A stay-put metal spout on a parts washer screws down into a hose elbow, and this part must hold that joint to the side of a sheet-steel pump housing. Take as datum the point on the housing wall level with the elbow's top face and directly behind its port. The port's axis is vertical, 26 mm out from the wall, and the spout's stud is 13.16 mm in diameter. Four M4 screws in the wall lie 4 mm to the left and 32 mm to the right, seen facing the wall from outside, at heights of 17 and 55 mm. Users tug the spout's end with 20 N, 480 mm above the joint. It lives in detergent, and 20,000 a year are wanted.

A tug of 20 N at 480 mm is 9.6 N m, far too much for a hose elbow on a rubber hose. The spout's stud therefore passes through a steel leaf and clamps it against the elbow, so the leaf takes the moment.

The part is a plain angle, pierced and bent in a progressive die from 3 mm DC01, then powder coated. It is 54 mm wide, which gives the bend a section modulus of 81 mm³ and an average stress of 119 MPa, higher near the stud, which sits 14 mm off the middle. In 2 mm sheet the same pull would give about 267 MPa, more than this soft steel can be relied on to hold.

The leaf reaches 40 mm from the wall, with a 14 mm hole for the stud. The upright side is 64 mm high and takes the four screws in 4.5 mm holes. Free corners are rounded to 5 mm, because hands work beside them.

CAD program (OpenSCAD, mm):

```openscad
// Elbow seat. The origin is the brief's datum, with y up and z out from the wall.

$fn = 96;

M4_HOLE = 4.5;
ELBOW_OUT = 26;
ELBOW_HOLE = 14;
SEAT_T = 3;
SEAT_W = 54;
SEAT_H = 64;
SEAT_SHIFT = 14;
SEAT_SCREWS = [36, 38];
SEAT_SCREWS_UP = 36;
SEAT_BACK = ELBOW_OUT + ELBOW_HOLE;
CORNER_R = 5;
eps = 0.01;

// Rectangle from the origin with its corner at the origin rounded.
module bend(size, r) {
    hull() {
        translate([r, r]) circle(r);
        translate([r, 0]) square([size[0] - r, size[1]]);
        translate([0, r]) square([size[0], size[1] - r]);
    }
}

// Section of bent sheet.
module strip(size, t, r) {
    difference() {
        bend(size, r + t);
        translate([t, t]) bend(size, r);
    }
}

// A length of bent sheet along x.
module profile(size, t, r, length) {
    rotate([90, 0, 90])
        linear_extrude(length, center = true)
            strip(size, t, r);
}

// Outline of one leg, with its two end corners rounded.
module leg(length) {
    hull() {
        translate([-SEAT_W / 2, -eps])
            square([SEAT_W, length - CORNER_R + eps]);
        for (side = [-1, 1])
            translate([side * (SEAT_W / 2 - CORNER_R), length - CORNER_R])
                circle(CORNER_R);
    }
}

module seat() {
    difference() {
        translate([SEAT_SHIFT, 0, 0])
            intersection() {
                profile([SEAT_H, SEAT_BACK], SEAT_T, SEAT_T, SEAT_W);
                translate([0, 0, -eps])
                    linear_extrude(SEAT_BACK + 2 * eps)
                        leg(SEAT_H);
                translate([0, SEAT_H + eps, 0])
                    rotate([90, 0, 0])
                        linear_extrude(SEAT_H + 2 * eps)
                            leg(SEAT_BACK);
            }

        // Screw holes
        for (x = [-1, 1], y = [-1, 1])
            translate([SEAT_SHIFT + x * SEAT_SCREWS[0] / 2,
                       SEAT_SCREWS_UP + y * SEAT_SCREWS[1] / 2,
                       -eps])
                cylinder(d = M4_HOLE, h = SEAT_T + 2 * eps);

        // Elbow hole
        translate([0, SEAT_T + eps, ELBOW_OUT])
            rotate([90, 0, 0])
                cylinder(d = ELBOW_HOLE, h = SEAT_T + 2 * eps);
    }
}

seat();
```
